A motorised skate carries 10 t on four rollers. This upright wall holds the inner ends of two roller axles, and one gearmotor with its gears. Heights are from the floor, lengths from the skate's middle.

- Axles, Ø34.98: at ±114, height 67.5. Their inner ends are tapered, so the full diameter fills only 6 mm of a 10 mm wall. Each brings up to 15 kN across and 17 kN along its axis.
- Intermediate gear pins, Ø19.97: at ±47.70, height 96.84. Gear forces add up to 19 kN on a pin, shared with a second wall.
- Gearhead: pilot Ø54.96 at 0, height 67.5; four M8 screws on a 60 (lengthwise) × 88 pattern, reaching 8 mm into the wall.
- End plates, 10 mm thick, inner faces at ±230, lower edges at 42. Deck underside at 140.
- Cross ribs, welded to the wall on the gearhead's side from height 42 up to the deck: their faces toward the axles are at -87 (front) and +82 (rear).
- Gears of Ø107.5 turn on the axles beside the wall, which must screen them fully.
- Stay at least 10 mm above the floor.
- Gear centres must stay true. Welders are scarce.
- 600 a year.

Gear centres decide how this wall is made. I laser-cut it from 10 mm S355 and bore the axle, pin and pilot holes in one set-up while the plate is still flat and loose: Ø35, Ø20 and Ø55, with 0.5 mm lead-ins.

Ten millimetres is enough at the axle. Past the taper and the lead-in, 5.5 mm bears: 15 kN / (35 × 5.5) = 78 MPa. The 17 kN along the axis asks more, as it bends the wall between rib and end plate. At the rear axle, the farther from its rib, that is 17 kN × 32 mm × 116 mm / 148 mm = 426 N m. Across the hole, (128 − 35) × 10² / 6 = 1550 mm³ carries it at 275 MPa. S355 yields at 355 MPa, and the weld to the deck takes a share. The thickness also gives the M8 screws their full 8 mm of thread. The tightest web between two holes, from a gearhead screw to a pin hole, is 9 mm; below the lower screws 7.5 mm remains.

The gears reach down to 13.75 mm above the floor, so the lower edge runs at 12 mm out to ±130. From there it rises to 42 at ±215 to meet the end plates, still passing about 4 mm outside the gear tips.

Each end has a tenon, 30 mm high and 8 mm long. It places the wall in the end plate without a jig and leaves 2 mm of slot depth for a plug weld.

CAD program (CadQuery, mm):

```python
"""Inner wall, drawn lying flat: x runs lengthwise from the skate's middle, y is the height above the floor, z the thickness."""

from math import sqrt
import cadquery as cq

ENDS = (-1, 1)  # front, rear
LEAD_IN = 0.5
HALF_L = 240
PLATE = 10
WALL_TOP = 140
END_BOTTOM = 42
INNER_BOTTOM, INNER_RAMP = 12, (130, 215)  # their lower edge rises between these distances from the middle
TENON_Z = 91
TENON_H = 30
TENON_L = 8
TREAD_D = 135
AXLE_Y, AXLE_Z = 114, TREAD_D / 2
BEARING_BORE = 35
FIRST_MODULE, PINION_TEETH, WHEEL_TEETH = 2, 17, 39
MODULE = 2.5
COUNTER_TEETH = 17
GEAR_TEETH = 41
FIRST_CENTRES, SECOND_CENTRES = FIRST_MODULE * (PINION_TEETH + WHEEL_TEETH) / 2, MODULE * (COUNTER_TEETH + GEAR_TEETH) / 2
COUNTER_Y = (AXLE_Y ** 2 + FIRST_CENTRES ** 2 - SECOND_CENTRES ** 2) / (2 * AXLE_Y)
COUNTER_RISE = sqrt(FIRST_CENTRES ** 2 - COUNTER_Y ** 2)
COUNTER_PIN_D = 20
FLANGE_PITCH = (60, 88)
PILOT_D = 55


def mirrored(half):
    """The corners of a symmetric outline, from those of its +x half."""
    return [*half, *[(-x, y) for x, y in reversed(half) if x]]


AXLE_HOLES = [(end * AXLE_Y, AXLE_Z) for end in ENDS]
COUNTER_HOLES = [(end * COUNTER_Y, AXLE_Z + COUNTER_RISE) for end in ENDS]


def wall_blank(thick):
    """A wall between the end plates, with a tenon into each."""
    half, low, high = HALF_L - PLATE, TENON_Z - TENON_H / 2, TENON_Z + TENON_H / 2
    corners = mirrored([(INNER_RAMP[0], INNER_BOTTOM), (INNER_RAMP[1], END_BOTTOM), (half, END_BOTTOM),
                        (half, low), (half + TENON_L, low), (half + TENON_L, high), (half, high), (half, WALL_TOP)])
    return cq.Workplane("XY").polyline(corners).close().extrude(thick)


wall = (
    wall_blank(PLATE)
    .faces(">Z").workplane(origin=(0, 0, 0))
    .pushPoints(AXLE_HOLES).hole(BEARING_BORE)
    .pushPoints(COUNTER_HOLES).hole(COUNTER_PIN_D)
    .pushPoints([(0, AXLE_Z)]).hole(PILOT_D)
    .edges("%CIRCLE").chamfer(LEAD_IN)
    .faces(">Z").workplane(origin=(0, AXLE_Z, 0))
    .rarray(*FLANGE_PITCH, 2, 2).hole(8)
)

result = wall
```
